This bar joins the two handles of a 100 kg cart and carries a swivelling pendant bracket at its ends. From its middle, the 6 mm steel lugs to which it is welded lie between 76 and 82 mm on both sides, and their holes will be cut to suit. The bracket's cheeks rub on its end faces at 135 mm, pressed by springs. Each handle, 22 mm thick, has a 13.9 mm pilot that enters 18 mm and must seat hard on a floor, then a 3 mm neck and an M10 stud that ends 32.3 mm in. Half the cart's weight, 493 N, may act 55 mm beyond either end. 200 a year.

The handle's pilot should take the bending and its thread only the pull. So each end gets a 14 mm bore, 18 deep, with a flat floor, and an M10 thread from there to 34, which leaves the stud clear of the bottom.

I turn the bar from 22 mm S235, which welds well and runs flush into the handles. That leaves 4 mm of wall round the bores. At the bore's floor the moment is 493 N x 73 mm = 36 N m, and the hollow section's 874 mm³ gives 41 MPa. At the lug's outer face the bar is solid again: 53 N m over 1,045 mm³, or 51 MPa. A tube would be lighter, but it would need threaded plugs. The length is 270, with 0.5 mm chamfers at the ends.

The part in OpenSCAD (millimetres):

```openscad
// Handle bar.

$fn = 96;

PITCH = 1.5;  // M10
CORE = 8.5;
LEAD = 0.5;
BAR_D = 22;
BAR_HALF = 135;
BAR_THREAD = 34;
BAR_BORE = 14;  // a handle's pilot runs in it and takes the bending off the thread
BAR_BORE_L = 18;

// A round piece, from the (diameter, z) corners of its half section.
module round_piece(points) {
    rotate_extrude()
        polygon([for (p = points) [p[0] / 2, p[1]]]);
}

module plain(d, depth) {
    translate([0, 0, -depth])
        cylinder(d = d, h = depth + 1);
}

// A blind thread, drawn at its major diameter, with its core hole three pitches deeper.
module tapped(m, depth) {
    floor_z = -depth - 3 * PITCH;
    round_piece([
        [0, 1], [m, 1], [m, -depth], [CORE, -depth],
        [CORE, floor_z], [0, floor_z - 0.3 * CORE]
    ]);
}

module bar_blank() {
    round_piece([
        [0, -BAR_HALF],
        [BAR_D - 2 * LEAD, -BAR_HALF],
        [BAR_D, -BAR_HALF + LEAD],
        [BAR_D, BAR_HALF - LEAD],
        [BAR_D - 2 * LEAD, BAR_HALF],
        [0, BAR_HALF]
    ]);
}

difference() {
    bar_blank();
    for (end = [0, 1])
        mirror([0, 0, end])
            translate([0, 0, BAR_HALF]) {
                plain(BAR_BORE, BAR_BORE_L);
                tapped(10, BAR_THREAD);
            }
}
```
